Up to six battery modules stand on the floor of a robot's hull, and this part keeps them from sliding. Each weighs 6.25 kg and measures 105 × 150 mm in plan, with upright edges rounded to 6 mm and one corner cut off by 15 mm because its poles must not be swapped. Counted from the middle of the floor, x across and y along, their centres lie at x 0 and ±116, y ±79, each with its cut corner toward +x and +y. Six posts 40 mm high, with M5 threads, stand at the same x values and y ±171. A strap over the middle pair, screwed to the posts at x 0 on top of this part, holds these two down. The hull is 382 mm wide inside, but the ends of the bolts that hold the wheel beams leave only 361.8 between them. The bay's end walls stand 364 mm apart, and cable bushings near their tops leave 359.5 there. The robot may roll onto its side, when each module leans on its surround with its full 61 N. The bay is dry. 200 a year.

The floor carries the weight, so this part only has to hold modules sideways. A flat 3 mm plate of 5052-H32 does that with no bends, straight off the laser. It meets the modules only about 40 mm up, though, and their middle is at 95, so with the robot on its side they would tip over its edge. The strap prevents this for the middle pair; before outer modules are fitted, each outer pair needs a strap too.

Six openings give each module 0.5 mm of play all round. Every opening repeats the cut corner, so a module turned the wrong way doesn't go in. But the tray itself also fits its posts turned half round, and then takes every module turned. Only the poles' threads, M8 for minus and M10 for plus, would still stop a swap, as the minus lug doesn't pass over the plus post. So an arrow 10 mm long, marked 0.1 mm deep by the laser on the top of the end strip, points toward +y, the robot's front. It lies midway between two posts, where no strap covers it.

The bars between openings are 7 mm wide across the hull and 10 mm along it. With the robot on its side, the modules lean on the 10 mm bars. The 7 mm bars only tie these together and don't hold them in the middle, so each runs free for 309 mm between the end strips and bears two modules. Their 122 N spread along it gives 122 × 309/8 over 50 mm³, or 94 MPa, half of this sheet's yield of about 190.

The outline of 358 × 360 mm leaves 2 mm at each end of the bay and 1.9 to the bolt ends at each side. It is 0.5 mm too long to pass the cable bushings level, so the tray goes in from above with one end first. Plain 5.5 mm holes meet the posts.

The model, in build123d:

```python
"""Battery tray. x and y count from the middle of the floor; z = 0 is the tray's underside, 40 mm above the floor."""

from build123d import *

SIDES = (-1, 1)
CLEAR = {3: 3.4, 4: 4.5, 5: 5.5, 6: 6.6, 8: 9}
HULL_T = 3
PLATE_R = 6
MODULE = (105, 150, 190)
MODULE_PITCH = (116, 158)
MODULE_PLAY, MODULE_KEY = 0.5, 15  # one corner is cut off, so that a module goes in one way only
BATTERY_TRAY = (358, 360)
BATTERY_POSTS = [(i * MODULE_PITCH[0], s * 171) for i in (-1, 0, 1) for s in SIDES]
ARROW = [(-1, 0), (1, 0), (1, 5), (4, 5), (0, 10), (-4, 5), (-1, 5)]  # toward +y, as the tray also fits its posts turned half round
ARROW_AT, ARROW_DEPTH = (MODULE_PITCH[0] / 2, 162), 0.1  # between two posts, clear of the straps


def module_outline(play, radius):
    with BuildSketch() as outline:
        Rectangle(MODULE[0] + 2 * play, MODULE[1] + 2 * play)
        chamfer(outline.vertices().sort_by(Axis((0, 0, 0), (1, 1, 0)))[-1], MODULE_KEY)
        fillet(outline.vertices(), radius)
    return outline.sketch


opening = module_outline(MODULE_PLAY, 4)
with BuildPart() as tray:
    with BuildSketch():
        RectangleRounded(*BATTERY_TRAY, PLATE_R)
        with GridLocations(*MODULE_PITCH, 3, 2):  # six modules make 120 Ah
            add(opening, mode=Mode.SUBTRACT)
        with Locations(BATTERY_POSTS):
            Circle(CLEAR[5] / 2, mode=Mode.SUBTRACT)
    extrude(amount=HULL_T)
    with BuildSketch(Plane.XY.offset(HULL_T)):  # marked by the laser
        with Locations(ARROW_AT):
            Polygon(*ARROW, align=None)
    extrude(amount=-ARROW_DEPTH, mode=Mode.SUBTRACT)

result = tray.part
```
